Burnt gas from an oven climbs a fixed sheet flue, 200 x 24 mm outside, which ends 105 mm below the countertop's surface. A sliding duct must lead it on to the grille, whose underside is 3.8 mm above that surface. Countertops vary by 10 mm up or down, and the duct moves with them.

The duct is made of two equal pieces that are joined together; you design that piece, 8,000 a year.

Round the flue's top 20 mm lies a felt band 3 mm thick, which the duct must squeeze to 2 mm and never leave. The duct's two narrow ends are carried by brackets whose faces are 206.4 mm apart. It passes through an opening 208.4 x 33.2 mm without touching the long sides. The gas is hot and damp, and the duct should store and conduct little heat.

Two equal channels, set face to face with their legs lapped, make the duct without a closed bend. One bent shape then serves for both.

Hot, damp gas calls for stainless steel, and little heat calls for thin sheet: 430, 0.6 mm, cut by laser and flanged on the brake.

The flue with its felt at 2 mm measures 204 x 28 mm. Each channel is 205.8 mm wide with legs of 22 mm. Set 0.6 mm apart sideways, so that one leg goes inside and the other outside, the pair has exactly that room inside and is 206.4 x 29.2 mm outside. The legs lap by 14.8 mm, enough for spot welds.

The length is 143 mm. It ends 0.8 mm under the grille and overlaps the flue by 35 mm. The felt needs 20 of that, so with the countertop 10 mm higher 5 mm are still to spare.

CAD program (CadQuery, mm):

```python
"""Flue sleeve. z = 0 is its upper end, 3 mm above the countertop's surface; y = 0 is the outer face of its broad side."""

import cadquery as cq

THIN = 0.6
FLUE_X = 100
FLUE_SEAL = 2
SLEEVE_X = FLUE_X + FLUE_SEAL + 2 * THIN
SLEEVE_H = 143

half = SLEEVE_X - THIN / 2
high = 22
t = THIN
start = -SLEEVE_H
r = t

inside = (
    cq.Workplane("XY", origin=(0, t, start))
    .box(2 * (half - t), high - t, SLEEVE_H, centered=(True, False, False))
    .edges("|Z and <Y")
    .fillet(r)
)

result = (
    cq.Workplane("XY", origin=(0, 0, start))
    .box(2 * half, high, SLEEVE_H, centered=(True, False, False))
    .edges("|Z and <Y")
    .fillet(r + t)
    .cut(inside)
)
```
